- Base plate of a bench-top tube mixer; carries everything else.
- Sizes in mm from the motor's axis, y forward.
- Standing level on it: 30 mm supports, M6, (±136, ±64); 22 mm posts, M8, (±175.5, 0), adjustable by 1; housing, M5, (0 and ±114, -82.5); front cover, M5, (0 and ±136, 89).
- Transformer, M4, (66 and 94, ±50), level uncritical; earth tab, M4, (112, 75.5).
- Motor, 58 across, reaches 8.5 below the supports' seats.
- Suction feet, M6, (±160, -62 and 76), each pulling up to 210 N. They hold the underside 6.5 above the bench; the post screws' heads and washers are 6 high.
- Empty, 9.9 N m tips the machine about its feet. The other parts weigh 11.1 kg; the whole may weigh 18.
- Room: 384 wide, y -92 to 108.
- Wiped with ethanol; 1,200 a year.

Weight decides this part. In cast iron, 12 mm thick, it weighs about 5.2 kg, so the machine resists tipping with 16.3 x 9.81 x 0.069 = 11.0 N m against 9.9. The same plate in aluminium, about 2 kg, leaves 8.8 N m. Iron 20 mm thick would bring the machine to about 20 kg.

It is sand cast, with 1 degree of draft outside and 2 degrees in the motor's opening. That opening is 72 mm wide and leaves 7 mm round the motor.

On top, only the rim under the supports, posts, housing and cover is milled. The 236 x 136 mm field inside it stays as cast, 2 mm lower, and takes the transformer.

The posts' holes are 10 mm, so their M8 screws can shift by 1 mm. Counterbores 4 mm deep keep those heads 4.5 mm off the bench instead of 0.5 mm. The feet screw into threads through the full thickness.

The part in CadQuery (millimetres):

```python
"""Base."""

import cadquery as cq

SIDES = (1, -1)
BASE_W, BASE_REAR, BASE_FRONT, BASE_T, BASE_DRAFT = 375, -90, 96, 12, 1
FEET = [(s * 160, y) for s in SIDES for y in (-62, 76)]  # at the corners, each cup just inside the housing's outline
FIELD_W, FIELD_D, FIELD_DEPTH = 236, 136, 2  # left as cast inside the milled rim
MOTOR_OPENING = 72
CLAMP_HOLES = [(s * 80, 0) for s in SIDES]  # hold the casting on the mill
REAR_SCREWS = [(x, -82.5) for x in (-114, 0, 114)]
COVER_SCREWS = [(x, 89) for x in (-136, 0, 136)]
BASE_EARTH_AT = (112, 75.5)  # x, y on the base's milled rim, just behind the cover
TRANSFORMER_X, TRANSFORMER_FEET = 80, [(s * 14, t * 50) for s in SIDES for t in SIDES]
TRANSFORMER_SCREWS = [(TRANSFORMER_X + x, y) for x, y in TRANSFORMER_FEET]
SUPPORTS = [(s * 136, t * 64) for s in SIDES for t in SIDES]
POST_SPAN = 351
POST_X = POST_SPAN / 2
POST_FEET = ([(s * POST_X, 0) for s in SIDES], 10)  # 1 of play each way: the posts are set with the top plate as the gauge
POST_SINK_D, POST_SINK_DEPTH = 18, 4  # keeps the heads of the post screws off the bench when the cups lie flat
BASE_HOLES = [(REAR_SCREWS + COVER_SCREWS, 5.5), (CLAMP_HOLES, 6.6), POST_FEET]
BASE_THREADS = [(FEET, 6), (TRANSFORMER_SCREWS + [BASE_EARTH_AT], 4)]
BASE_SINKS = [(SUPPORTS, 6.6, 13.5)]

BOTTOM = cq.Workplane("XY")
UNDERSIDE = cq.Workplane(cq.Plane(origin=(0, 0, 0), xDir=(1, 0, 0), normal=(0, 0, -1)))


def base_casting():
    outline = cq.Sketch().rect(BASE_W, BASE_FRONT - BASE_REAR).vertices().fillet(3)
    field = cq.Sketch().rect(FIELD_W, FIELD_D).vertices().fillet(10)
    return (
        cq.Workplane("XY", origin=(0, (BASE_REAR + BASE_FRONT) / 2, 0))
        .placeSketch(outline)
        .extrude(BASE_T, taper=BASE_DRAFT)
        .copyWorkplane(BOTTOM)
        .circle(MOTOR_OPENING / 2)
        .cutBlind(BASE_T, taper=-2 * BASE_DRAFT)
        .copyWorkplane(cq.Workplane("XY", origin=(0, 0, BASE_T - FIELD_DEPTH)))
        .placeSketch(field)
        .cutBlind(FIELD_DEPTH, taper=-45)
    )


base = base_casting()
for places, d in BASE_HOLES + BASE_THREADS:
    base = base.copyWorkplane(BOTTOM).pushPoints(places).circle(d / 2).cutThruAll()
for places, d, sink in BASE_SINKS:
    base = base.copyWorkplane(UNDERSIDE).pushPoints(places).cskHole(d, sink, 90)
base = (
    base.copyWorkplane(BOTTOM)
    .pushPoints(POST_FEET[0])
    .circle(POST_SINK_D / 2)
    .cutBlind(POST_SINK_DEPTH)
)

result = base
```
